Stones fall on the chromed rod of a dozer blade's cylinder and would ruin its seals. Give it a cover that rides on the cylinder. Datum is the axis of the cylinder's base pin; lengths run along the cylinder. The barrel, 60 mm across, ends at 290 mm. On top it has two tapped M6 posts, at 110 and 250 mm, whose faces are 37 mm above the axis. The rod is 30 mm across. Its eye, of 22.5 mm radius, moves between 426 and 496 mm, between two lugs 70 mm apart, and must never touch the cover. Nobody stands on it. It must come off with a spanner when the cylinder is changed. One per machine, 300 a year.

The stones come from above, so a strip over the cylinder is enough and soil can fall out at the sides. I make it from 3 mm S355, laser-cut with one shallow bend.

It lies flat on the two posts from 36 to 296 mm, with 6.6 mm holes for the screws. Beyond the barrel it slopes down to 29 mm above the axis at 390 mm, to close the gap in front where stones bounce in.

Its length is limited by the rod's eye, whose top is 22.5 mm up. A strip that sloped on to 440 mm would be 25 mm above the axis there, and as the eye passed under its tip, only 25 - 22.5 = 2.5 mm would be left.

Under stones that is too little. Such a tip would hang 190 mm from the last screw, and about 30 N on it, a 3 kg stone lying still, would bend the 3 mm strip down onto the eye. So the strip ends at 390 mm. The eye never comes back past 426 - 22.5 = 403.5 mm, so it can't meet the strip even when that is bent. The seals lose nothing: with 70 mm of stroke, only the rod between 290 and 360 mm ever runs into them.

The width of 60 mm covers the rod twice over and stays 5 mm inside each lug. With the blade fully down, the last 80 mm or so of the rod lies open; that stretch never reaches the seals. A longer strip would cover more of it but would hang over the eye's travel.

CAD program (OpenSCAD, mm):

```openscad
// Rod guard. Lies on the blade's cylinder and keeps stones off its rod.

$fn = 96;

ROD_GUARD = [[36, 37], [296, 37, 6], [390, 29]];  // from the cylinder's base pin; ends short of the rod's eye
ROD_GUARD_W = 60;
ROD_GUARD_T = 3;
ROD_GUARD_SCREWS = [110, 250];
SCREW_HOLE = 6.6;
eps = 0.01;

function polar(length, degrees, start = [0, 0]) =
    start + length * [cos(degrees), sin(degrees)];

function slope(a, b) = atan2(b[1] - a[1], b[0] - a[0]);

// Points of an arc from one angle to another.
function arc(centre, r, from, to, steps = 8) =
    [for (i = [0 : steps]) polar(r, from + (to - from) * i / steps, centre)];

// The section of the bent plate, on top of the line; its radii are concentric.
module band(line, thickness) {
    r = line[1][2];
    heading = slope(line[1], line[2]);
    centre = [line[1][0] - r * tan(abs(heading) / 2), line[1][1] - r];

    polygon(concat(
        [line[0]],
        arc(centre, r, 90, 90 + heading),
        [line[2], polar(thickness, 90 + heading, line[2])],
        arc(centre, r + thickness, 90 + heading, 90),
        [polar(thickness, 90, line[0])]
    ));
}

difference() {
    rotate([90, 0, 0])
        linear_extrude(height = ROD_GUARD_W, center = true)
            band(ROD_GUARD, ROD_GUARD_T);

    for (x = ROD_GUARD_SCREWS)
        translate([x, 0, ROD_GUARD[0][1] - eps])
            cylinder(d = SCREW_HOLE, h = ROD_GUARD_T + 2 * eps);
}
```
